Design the plate that closes both ends of a pressurised coolant bar for good.

The bar is a 304 stainless tube, 70 x 40 with a 4 mm wall. Its corners are R8 outside and nominally R4 inside, but stock may come as round as R6 inside. The tube is sawn square. The plate must centre itself in the tube, and the finished joint must lie flush with the tube's sides.

Inside is glycol and water at 65 °C and 10 bar, with a test at 16 bar. The joint should be as strong as the tube's wall. Two per bar, 1,000 a year.

A joint as strong as the wall means a weld through the whole wall, so the plate is 304 and carries the weld's groove. A 45° bevel, 3 deep and 3 wide, leaves a root face of 1 that the first run melts through. Further runs fill the groove, and it is dressed flush.

The outline is the tube's own, 70 x 40 with R8. A pilot 1 high centres the plate. It is 61.4 x 31.4, so 0.3 free on each side, and its R6 corners enter the roundest stock.

Plate and pilot together use 10 mm sheet: 9 + 1. Pressure alone would need far less, as the bending stress at test is about 1.6 x 32²/(2 x 9²) = 10 MPa. The thickness gives the groove solid metal behind it, with room for a 2 mm bevel on the outer edge. The blank is laser cut; pilot, groove and edge are milled.

CAD program (OpenSCAD, mm):

```openscad
// Supply end plate. The low pilot centres it. A root run melts through the root face; further runs fill the groove and are dressed flush.

$fn = 96;

BAR_W = 40; // cold-formed stainless hollow section, 70 x 40 x 4
CORNER = 2; // its outside radius, in walls: R8, and nominally R4 inside
SUPPLY_HEIGHT = 70;
SUPPLY_WALL = 4;
END_T = 9; // the plate holds the whole weld groove
END_BEVEL = 2;
PILOT_H = 1; // an end plate's pilot
PILOT_PLAY = 0.6;
PILOT_CORNER = 1.5; // its radius, in walls, clears a tube's roundest corners
WELD_BEVEL = 45; // single-bevel butt weld through the whole wall; its groove is drawn unfilled
ROOT_FACE = 1;
eps = 0.01;

function corner_r(wall) = CORNER * wall;

function pilot_sizes(height, wall) =
    [BAR_W - 2 * wall - PILOT_PLAY, height - 2 * wall - PILOT_PLAY, PILOT_CORNER * wall];

// Depth and mouth of an end plate's weld groove.
function groove_sizes(wall) =
    let (depth = wall - ROOT_FACE)
    [depth, depth * tan(WELD_BEVEL)];

module plate() {
    r = corner_r(SUPPLY_WALL);
    groove = groove_sizes(SUPPLY_WALL);

    hull()
        for (x = [-1, 1], y = [-1, 1])
            translate([x * (BAR_W / 2 - r), y * (SUPPLY_HEIGHT / 2 - r), 0])
                rotate_extrude()
                    polygon([
                        [0, 0],
                        [r - groove[0], 0],
                        [r, groove[1]],
                        [r, END_T - END_BEVEL],
                        [r - END_BEVEL, END_T],
                        [0, END_T]
                    ]);
}

module pilot() {
    sizes = pilot_sizes(SUPPLY_HEIGHT, SUPPLY_WALL);
    pilot_w = sizes[0];
    pilot_l = sizes[1];
    pilot_r = sizes[2];

    translate([0, 0, -PILOT_H])
        linear_extrude(height = PILOT_H + eps)
            offset(r = pilot_r)
                square([pilot_w - 2 * pilot_r, pilot_l - 2 * pilot_r], center = true);
}

union() {
    plate();
    pilot();
}
```
